Three motor leads go down through a 16 mm hole in an aluminium plate 2.5 mm thick. The hole is that big only because a 14 mm plug has to pass first; afterwards it is an open way for water and a sharp edge beside the leads. Fill it.

The leads are 3 mm each and lie side by side in one row at 3.2 mm pitch, centred in the hole. The motor's base lies flat on top of the plate, so nothing may stand above it. Below there is free room. The plug is already on the leads when your part goes in, and it must come out again for service. Rotor vibration is constant, at -10 to 40 °C.

An elastic disc that is a little too big for the hole holds itself, seals at its rim and comes out by hand. EPDM does this across the whole temperature range and cushions the leads.

It is 16.4 mm across for the 16 mm hole, so it is pressed by 0.4 mm. At 2 mm thick it lies within the 2.5 mm plate, and the motor's base can sit flat above it.

The leads share one slot, 3 mm wide and 9.4 mm long, which is exactly the row of three at 3.2 mm pitch. Three separate holes would leave webs of only 0.2 mm between them. A 0.5 mm slit from the slot to the rim lets the disc slip over the leads with the plug on. The hole's pressure then closes the slit.

The disc alone does not keep water out. Between the round leads the straight slot leaves two openings of 2.5 mm² each (3.2 x 3 mm, less 7.1 mm² of lead). So once the disc is in, both are filled from below with neutral-cure silicone sealant, which peels off for service and is renewed when the disc goes back. The sealant is laid at assembly, so the program draws only the disc.

The laser cuts the outline, slot and slit from sheet in one pass.

CAD program (OpenSCAD, mm):

```openscad
// Phase grommet. Slipped over the three leads by its slit, it keeps them off the mount's edge and shuts the plug's way.

$fn = 96;

GROMMET_T = 2;
GROMMET_SQUEEZE = 0.4;
GROMMET_SLIT = 0.5;
PHASE_D = 3;
PHASE_PITCH = 3.2;
PHASE_WAY = 16;

linear_extrude(GROMMET_T)
    difference() {
        circle(d = PHASE_WAY + GROMMET_SQUEEZE);
        hull()  // silicone sealant fills it between the leads at assembly
            for (y = [-PHASE_PITCH, PHASE_PITCH])
                translate([0, y]) circle(d = PHASE_D);
        translate([0, -GROMMET_SLIT / 2]) square([PHASE_WAY, GROMMET_SLIT]);
    }
```
